We need the seal between a servo motor's rear shield and its encoder cover, 20,000 a year. It faces coolant mist and dust, IP65, and the joint is opened whenever an encoder is changed.

Take the shaft axis as datum. Both faces are flat, but four notches for the body screws, 10.2 wide and open to the sides, cut into the shield's face to 35.3 from the axis. Partitions in the cover wall them off from the encoder's room. Four blind casting pockets also open in the shield's face, partly under that room, and their edges come within 7 of the centres of the cover's pads. The cover's flange measures 79.5 x 78 with 13 mm corners. Four round metal pads on the cover, 8.5 across on a 90 circle at 45 degrees, hold the faces 0.8 mm apart, and the M4 screws pass through them. A pilot ring 64 across stands inside the joint. The cover's rim is only 2.3 wide at its sides and bottom. Nothing may creep between the pads, because they carry the earth current.

The gap is fixed at 0.8 mm by metal, so the thickness sets the squeeze. A 1 mm sheet is pressed by 20 %, whatever the screws' torque. Nitrile rubber stands coolant and oil, and a flat shape can be cut from sheet on a steel-rule die.

The outline follows the flange, so the narrow 2.3 rim is covered to its edge. The bore is 64.4, which clears the pilot ring by 0.2 all round and lets a fitter drop the gasket over it.

At each pad I cut a slot 9.7 wide, open to the outside, instead of a closed hole. It leaves 0.6 round the pad, to keep rubber out from under the metal. The pads come down with the cover, while the gasket lies on the pilot ring with 0.2 of play. The cover has 0.25 round its screws, so the two can shift by 0.45 together. The round ring doesn't stop the gasket turning, so before the fitter tightens the screws he turns it until all four pads stand free in their slots, which he can see at the open corners. With a 65 bore the gasket has 0.5 of play, and a 9.2 slot leaves only 0.35 round the pad, so the rubber's edge can reach 0.15 under a pad and hold it off the shield, even with the cover centred. A 10.5 slot clears the pads with that bore too, but it costs seal, because beside each pad only the rubber between slot and casting pocket is pressed on both faces. It leaves 1.8 mm there; the 9.7 slot leaves 2.2, close to the rim's 2.3. The screws then stand outside the seal and need none of their own. Between slot and bore, 7.95 mm of rubber remains. The gasket also bridges the shield's notches, and there only 3.1 mm is left between notch and bore, so the bore can't grow.

CAD program (OpenSCAD, mm):

```openscad
// Cover gasket.

$fn = 192;

MOUNT_PCD = 90;
GASKET_T = 1;
GASKET_BORE = 64.4;
STOP_D = 8.5;
STOP_PLAY = 1.2;  // 0.6 round each pad, as gasket and cover can shift by 0.45 together
COVER_W = 79.5;
COVER_H = 78;
COVER_R = 13;

function polar(radius, angle) = [radius * cos(angle), radius * sin(angle)];

MOUNTS = [for (k = [0:3]) polar(MOUNT_PCD / 2, 45 + 90 * k)];

module cover_flange_outline() {
    offset(r = COVER_R)
        square([COVER_W - 2 * COVER_R, COVER_H - 2 * COVER_R], center = true);
}

module cover_gasket_outline() {
    difference() {
        cover_flange_outline();
        circle(d = GASKET_BORE);
        for (p = MOUNTS)
            hull() {
                translate(p) circle(d = STOP_D + STOP_PLAY);
                translate(3 * p) circle(d = STOP_D + STOP_PLAY);
            }
    }
}

linear_extrude(GASKET_T)
    cover_gasket_outline();
```
